The top of a control cabinet's front section slopes toward the operator and holds the controls. Datum: the line where the slope's outer face meets the plane of the cabinet's front, s up the slope, x from the middle to the operator's right.

- Cabinet: 460 mm wide, front corners cut off 28 mm at 45°. The slope rises at 45° from 700 mm to 970 mm above the cabinet's foot; the level top ends 789.5 mm behind the front.
- Touch screen, 308 × 232 mm, standing through at s 232; its 342 × 262 mm flange seals from behind. M3 screws: x ±164 at s 140, 232, 324; x ±55 at s 108, 356.
- Bezel on a gasket in front, with M3 screws at x ±25.5, ±127.5, s 53.
- Six buttons clamp the bezel alone, at s 75, x −102, −51, 0, 51, 102, 149; their nuts measure 32.3 mm across corners.
- Two lamps for 22.5 mm holes: x ±115, 420 mm behind the front.
- IP54; 150 a year.

Slope and level top are one 2 mm DC01 sheet with a single 45° bend, so no seam crosses the panel where splashes run down. It is laser-cut, which places all openings in one go, and powder-coated after welding.

The screen's window is 310 × 234 mm: 1 mm of air on each side, while the flange still overlaps the sheet by 16 mm at the sides and 14 mm above and below for its gasket.

The buttons must not clamp this sheet, so their holes are 38 mm wide and clear the nuts by 2.8 mm. That leaves 9 mm of metal between holes at the closest pitch and 21 mm up to the window.

Fourteen 3.4 mm holes pass the M3 screws. Two triangles cut from the lower corners follow the cabinet's cut-off edges.

CAD program (CadQuery, mm):

```python
"""Console. The origin is the middle of the cabinet's lower front edge: x to the operator's right, y to the rear, z up.

The brief's datum lies at y = 0, z = 700; the sheet's square-cut lower edge runs 2 mm further down the slope.
"""

import math
import cadquery as cq

CLEAR = {3: 3.4, 4: 4.5, 5: 5.5, 6: 6.6, 8: 9, 10: 11, 16: 17.5}
CAB_W = 460
CAB_H = 970
CAB_CORNER = 28
SHEET, BEND_R, SECTION_GAP = 2, 2, 0.5
SLOPE_Z = 700  # the screen slope rises from here at 45 degrees
SEAM_Y = (790, 1130)
SCREEN_W, SCREEN_L, SCREEN_S = 308, 232, 232  # 15 inch
SCREEN_WINDOW = (SCREEN_W + 2, SCREEN_L + 2, 3)
SCREEN_SCREWS = [(x, y) for x in (-164, 164) for y in (-92, 0, 92)] + [(x, y) for x in (-55, 55) for y in (-124, 124)]
BEZEL_SCREWS = [(x, 53) for x in (-127.5, -25.5, 25.5, 127.5)]  # below and between the buttons
BUTTON_S, BUTTON_X, BUTTON_HOLE = 75, (-102, -51, 0, 51, 102, 149), 22.5  # IEC 60947-5-1, 22 mm
BUTTON_RELIEF = 38
LAMP_X = 115
LAMP_Y = 420

HALF, SQRT2 = CAB_W / 2, math.sqrt(2)
UNDER_SLOPE = SLOPE_Z - SHEET * SQRT2
KNEE_Y = CAB_H - SHEET - UNDER_SLOPE
OUTER_KNEE_Y = KNEE_Y - SHEET * math.tan(math.radians(22.5))
REAR_Y = SEAM_Y[0] - SECTION_GAP
SLOPE = cq.Plane(origin=(0, 0, SLOPE_Z), xDir=(1, 0, 0), normal=(0, -1, 1))
PANEL_SCREWS = [(x, SCREEN_S + y) for x, y in SCREEN_SCREWS] + BEZEL_SCREWS

# bent sheet
console = (
    cq.Workplane("YZ")
    .polyline([
        (0, UNDER_SLOPE),
        (KNEE_Y, CAB_H - SHEET),
        (REAR_Y, CAB_H - SHEET),
        (REAR_Y, CAB_H),
        (OUTER_KNEE_Y, CAB_H),
        (-SHEET / SQRT2, UNDER_SLOPE + SHEET / SQRT2),
    ])
    .close()
    .extrude(HALF, both=True)
    .edges(cq.selectors.NearestToPointSelector((0, KNEE_Y, CAB_H - SHEET)))
    .fillet(BEND_R)
    .edges(cq.selectors.NearestToPointSelector((0, OUTER_KNEE_Y, CAB_H)))
    .fillet(BEND_R + SHEET)
)

# lower corners
for side in (-1, 1):
    corner = (
        cq.Workplane(SLOPE)
        .polyline([
            (side * (HALF - CAB_CORNER), -SHEET),
            (side * HALF, -SHEET),
            (side * HALF, CAB_CORNER * SQRT2 - SHEET),
        ])
        .close()
        .extrude(-SHEET)
    )
    console = console.cut(corner)

# screen window
window = (
    cq.Workplane(SLOPE)
    .center(0, SCREEN_S)
    .rect(*SCREEN_WINDOW[:2])
    .extrude(-SHEET)
    .edges("#X and (not |Y)")
    .edges(cq.selectors.ParallelDirSelector(SLOPE.zDir))
    .fillet(SCREEN_WINDOW[2])
)
console = console.cut(window)

# buttons, bezel screws and lamps
buttons = cq.Workplane(SLOPE).pushPoints([(x, BUTTON_S) for x in BUTTON_X]).circle(BUTTON_RELIEF / 2).extrude(-SHEET)
screws = cq.Workplane(SLOPE).pushPoints(PANEL_SCREWS).circle(CLEAR[3] / 2).extrude(-SHEET)
lamps = (
    cq.Workplane("XY", origin=(0, 0, CAB_H))
    .pushPoints([(-LAMP_X, LAMP_Y), (LAMP_X, LAMP_Y)])
    .circle(BUTTON_HOLE / 2)
    .extrude(-SHEET)
)

result = console.cut(buttons).cut(screws).cut(lamps)
```
